When the liquid tank of a spraying drone is lowered on to its two frame rails, something must lead it into place and stop it from sliding off sideways. Two of these parts stand on each rail.

- Datum: the top edge of the rail's outer face, which is flat and 60 mm high.
- The rail has two 4.2 mm holes for blind rivets, 48 mm apart and 15 mm below the datum.
- The tank's underside rests 10 mm above the datum. Its lower edge is rounded by 8 mm, and its flank then rises about 1.5 mm inside the plane of the rail's outer face.
- Load: a full tank of 22 kg pushing sideways at 1 g, shared by two guides, 110 N each.
- Wet, with farm chemicals.
- Quantity: 800 a year.

A flat plate on the rail's outer face is enough, because the tank's flank already lies 1.5 mm inside that plane. No bend is needed. I laser-cut it from 2 mm 6061 and anodise it.

The plate is 72 mm long and 46 mm high, and ends 22 mm above the rail. It overlaps the lowest 12 mm of the tank, past the rounded edge and on to the flank, and that rounding leads the tank in.

Two upright slots, 8 x 20 mm, stand above the rivet holes. At the rail's top edge they leave 56 mm of width. A push of 110 N at the plate's top gives 110 x 22 = 2.4 N m there, and 2,420/37 = 65 MPa. But the push bends the plate away from the rail, so only the rivets hold it, and the stress is highest on their line, 37 mm below the top. There 110 x 37 = 4.1 N m bends 72 - 2 x 4.2 = 63.6 mm of width, and 4,070/42.4 = 96 MPa, still well under the alloy's yield, about 240 MPa in temper T6. The corners are rounded by 5 mm.

The model, in FreeCAD:

```python
"""Tank guide. y points up from the rivet line, 15 mm below the rail's top edge, and z = 0 lies on the rail's outer face.

GUIDE_TOP and GUIDE_RIVET_Z are heights above the ground, where the rail's top edge is at 638.
"""

import FreeCAD as App
import Part
from FreeCAD import Vector

DECK_T = 2
GUIDE_L = 72
GUIDE_H = 46
GUIDE_TOP = 660
GUIDE_PITCH = 48
GUIDE_RIVET_Z = 623
RIVET_HOLE = 4.2
BOTH = (-1, 1)


def upright_slot(x, y, length, width):
    r = width / 2
    h = length / 2 - r
    a = Vector(x + r, y - h, 0)
    b = Vector(x + r, y + h, 0)
    c = Vector(x - r, y + h, 0)
    d = Vector(x - r, y - h, 0)
    wire = Part.Wire([
        Part.LineSegment(a, b).toShape(),
        Part.Arc(b, Vector(x, y + length / 2, 0), c).toShape(),
        Part.LineSegment(c, d).toShape(),
        Part.Arc(d, Vector(x, y - length / 2, 0), a).toShape(),
    ])
    return Part.Face(wire).extrude(Vector(0, 0, DECK_T))


part = Part.makeBox(GUIDE_L, GUIDE_H, DECK_T,
                    Vector(-GUIDE_L / 2, GUIDE_TOP - GUIDE_RIVET_Z - GUIDE_H, 0))
corners = [e for e in part.Edges if e.BoundBox.ZLength > DECK_T / 2]
part = part.makeFillet(5, corners)

for s in BOTH:
    x = s * GUIDE_PITCH / 2
    part = part.cut(Part.makeCylinder(RIVET_HOLE / 2, DECK_T, Vector(x, 0, 0)))
    part = part.cut(upright_slot(x, 21, 20, 8))

result = part
Part.show(result)
```
